Two plates squeeze a row of battery cells; straps tie them together. This one closes the end where the gas duct stops. Datum: its inner face, mid-width, at the cells' base.
- Cells: 2 kN, 3.5 kN when swollen, over 122 x 67 mm from 2 mm below the base.
- Straps: 30 mm wide, centred 32 mm up, 62 mm to each side. They hook round the front, 18 mm out; M6 bolts 48 mm to each side.
- Tray: two upright M6 bolts, 22 mm to each side, 11 mm out, in steel sleeves 10 x 59 mm, from 3 mm below the base.
- Air seal: 108 mm long, from 18 mm out; press it down to 3 mm below the base.
- Terminal: plate 20 x 1.9 mm with a 16 mm neck from 0 to 8 mm out, 47 mm to one side, 68 mm up. Its stud, 2 mm out, has a head 12 x 1.3 mm under the plate. Keep nut torque off the cell.
- Duct: ends 0.7 mm short, from 67 mm up.
- Tray wall: 29 mm out.
- -30 to 50 °C; 400,000 a year.

This plate is a beam between two straps. Swollen cells bend it with about 3,500 N x 0.124 m / 8 = 54 N m. Glass-filled, flame-retardant PA6 is stiff, insulates the terminal, and moulds ribs and hooks in one piece.

A 3 mm back wall spreads the pressure. The ribs are 18 mm deep under the straps' hooks and five of them swell to 26 mm between. The 10 mm sleeves pass through there: at 18 mm only 2 mm of rib would remain in front of them, and now there are about 8 mm. The sleeves carry the bolts' clamping, so the plastic doesn't creep. Only two upper ribs grip them; below, the bores widen with draft.

Bosses with 8 mm holes take threaded inserts for the strap bolts. A 2 mm apron reaches 23 mm out and presses the air seal.

The terminal plate drops in at its neck and slides under two hooked keys, which take the nut's torque. A low wall in the middle stops the gas duct.

CAD program (build123d, mm):

```python
"""Blind end plate."""

import math
from itertools import pairwise
from build123d import *

SIDES = (-1, 1)
DRAFT = 1
FINE_DRAFT = 0.5
WALL, THIN_WALL, ROOT, THIN_ROOT = 2, 1.5, 0.8, 0.5  # mouldings: walls and inside radii
LIGHT_PRESS = 0.03
CUT = Mode.SUBTRACT
CELL_H = 65
POLE_Y = 47
POLE_H = 3
FRAME_HALF = 62
FRAME_FOOT = 3
RAIL_Y = 52
GAS_HALF = 9.5
GAS_SHOULDER = 10
END_T = 18
END_BACK = 3
END_RIB = 2.5
END_BELLY, END_BELLY_HALF, STRAP_TIP = 26, 18, 38  # between the straps' tips the ribs are deeper
APRON = 5
APRON_HALF = RAIL_Y + 2
END_LEVELS, END_COLUMNS = [-2, 9, 20, 32, 44, 55, 66.5], [-60.5, -33, -11, 11, 33, 60.5]  # ribs
HOLD_X = 11
HOLD_Y = 22
HOLD_GRIP = 59
HOLD_SLEEVE_D = 10
STRAP_Z = 32
STRAP_BEND = 4
STRAP_BOLT_Y = 48
INSERT_D = 8
LINK_W = 20
POLE_TOP = CELL_H + POLE_H
TERMINAL_T = 1.9
NECK_W = 16
KEY_FROM = 8.5
KEY_L = 7
TUNNEL_HALF = GAS_HALF + 2
CLINCH_HEAD = (12, 1.3)


def spans(points):
    """The straights and arcs of a closed outline of corners (u, v) or (u, v, radius): control points and weights."""
    corners = []
    for before, here, after in zip([points[-1], *points], points, [*points[1:], points[0]]):
        p = Vector(here[:2])
        a, b = (Vector(before[:2]) - p).normalized(), (Vector(after[:2]) - p).normalized()
        half = math.radians(a.get_angle(b)) / 2
        back = here[2] / math.tan(half) if len(here) > 2 else 0
        corners.append(([p + a * back, p, p + b * back], [1, math.sin(half), 1], back))
    out = []
    for (arc, weights, back), (following, _, _) in pairwise([*corners, corners[0]]):
        out += [(arc, weights)] * bool(back) + [([arc[2], following[0]], [1, 1])]
    return out


def curve(controls, plane=Plane.XY):
    p = [plane.from_local_coords(c) for c in controls]
    return Edge.make_line(*p) if len(p) == 2 else Edge.make_tangent_arc(p[0], p[1] - p[0], p[2])


def clockwise(points):
    return sum(a[0] * b[1] - a[1] * b[0] for a, b in pairwise([*points, points[0]])) < 0


def outline(points, plane=Plane.XY):
    """A sketch through corners (u, v) or (u, v, radius), facing as its plane does."""
    return Face(Wire([curve(controls, plane) for controls, _ in spans(points[::-1] if clockwise(points) else points)]))


def box(u0, u1, v0, v1, radius=0):
    return [(u, v, radius) if radius else (u, v) for u, v in ((u0, v0), (u1, v0), (u1, v1), (u0, v1))]


def about(u, v, width, length, radius=0):
    return box(u - width / 2, u + width / 2, v - length / 2, v + length / 2, radius)


def at_x(x):
    return Plane.YZ.offset(x)


def circles(plane, places, diameter):
    with BuildSketch(plane) as sketch:
        with Locations(*[p[:2] for p in places]):
            Circle(diameter / 2)
    return sketch.sketch


def turned(profile):
    """A solid about Z from a half section of (radius, z)."""
    return Solid.revolve(outline(profile, Plane.XZ), 360, Axis.Z)


def pocket(plan, plane, depth, taper, root):
    """The room of a drafted pocket, with a radius round its floor."""
    with BuildPart() as room:
        extrude(outline(plan, plane), depth, taper=taper)
        fillet(room.faces().sort_by(Axis(plane.origin, plane.z_dir * depth))[-1].edges(), root)
    return room.part


def inside_corners(part):
    """Its sharp hollow edges."""
    first, corners = {}, []
    for face in part.faces():
        for edge in face.edges():
            normal = face.normal_at(edge @ 0.5)
            if first.setdefault(edge, normal).cross(normal).dot(edge % 0.5) > 0.2:
                corners.append(edge)
    return corners


def hold_down_bores():
    """They taper up to the two top ribs, which grip the sleeve."""
    grip, taper = (HOLD_SLEEVE_D - LIGHT_PRESS) / 2, END_LEVELS[-3] - END_RIB
    mouth = grip + taper * math.tan(math.radians(FINE_DRAFT)) + 0.05
    bore = turned([(0, -FRAME_FOOT), (mouth, -FRAME_FOOT), (grip, taper), (grip, END_LEVELS[-2] + WALL), (0, END_LEVELS[-2] + WALL)])
    return [Pos(HOLD_X, s * HOLD_Y) * bore for s in SIDES]


terminal = POLE_Y

outer, back, half = at_x(END_T), at_x(END_BACK), END_RIB / 2
bolts = [(s * STRAP_BOLT_Y, STRAP_Z) for s in SIDES]
bays = [(y0 + half, y1 - half, z0 + half, z1 - half) for y0, y1 in pairwise(END_COLUMNS) for z0, z1 in pairwise(END_LEVELS)]
seat, key, lip = HOLD_GRIP - FRAME_FOOT - 0.4, LINK_W / 2 + 0.1, POLE_TOP + TERMINAL_T + 0.1
bays = [(y0, y1, seat, POLE_TOP + 10) if z0 > seat and abs(y0 + y1) == 2 * HOLD_Y else (y0, y1, z0, z1) for y0, y1, z0, z1 in bays]
post = box(key, key + END_RIB, POLE_TOP - 1, POLE_TOP + THIN_WALL)
hook = [*post[:2], (key + END_RIB, lip + WALL), (NECK_W / 2 + 0.2, lip + WALL), (NECK_W / 2 + 0.2, lip), (key, lip)]
side = [(-END_T, FRAME_HALF), (END_T, FRAME_HALF, STRAP_BEND), (END_T, STRAP_TIP - 4, 16), (END_BELLY, END_BELLY_HALF, 16)]  # the straps wrap its corners
with BuildPart() as plate:
    extrude(outline(box(-FRAME_HALF, FRAME_HALF, -FRAME_FOOT, POLE_TOP, 1), Plane.YZ), END_BELLY, taper=FINE_DRAFT)
    add([pocket(box(*bay, 1.5), at_x(END_BELLY), END_BACK - END_BELLY, DRAFT, ROOT) for bay in bays], mode=CUT)
    extrude(outline([*side, *((x, -y, *r) for x, y, *r in side[::-1])]), 2 * CELL_H, both=True, mode=Mode.INTERSECT)
    extrude(circles(back, bolts, INSERT_D + 7), END_T - END_BACK, taper=DRAFT)
    fillet([edge for edge in inside_corners(plate.part) if edge.center().Z < END_LEVELS[-2]], THIN_ROOT)
    for rib, rim in ((END_LEVELS[1] - half, -CELL_H), (END_LEVELS[-2] + half, 2 * CELL_H)):  # room for the air seal, and for wires
        extrude(outline(box(-FRAME_HALF, FRAME_HALF, rib, rim), at_x(END_BELLY)), END_T - END_BELLY, taper=DRAFT, mode=CUT)
    extrude(outline(box(-APRON_HALF, APRON_HALF, -FRAME_FOOT, WALL - FRAME_FOOT), Plane.YZ), END_T + APRON, taper=FINE_DRAFT)
    for s in SIDES:  # two hooked keys keep the nut's torque and the cable's pull from the cell's pole
        for section, length in ((post, -KEY_FROM), (hook, KEY_L)):
            extrude(outline([(terminal + s * y, z) for y, z in section], at_x(KEY_FROM)), length, taper=FINE_DRAFT)
    extrude(outline(box(-TUNNEL_HALF - 1, TUNNEL_HALF + 1, CELL_H, CELL_H + GAS_SHOULDER, 2), Plane.YZ), END_BACK)  # it stops the gas duct
    extrude(circles(outer, bolts, INSERT_D), -14, taper=FINE_DRAFT, mode=CUT)
    add(hold_down_bores(), mode=CUT)
    head = about(terminal, POLE_TOP, CLINCH_HEAD[0] + 2, 2 * CLINCH_HEAD[1] + 0.6, THIN_ROOT)  # room for the terminal stud's head
    extrude(outline(head, outer), -END_T, taper=FINE_DRAFT, mode=CUT)

result = plate.part
```
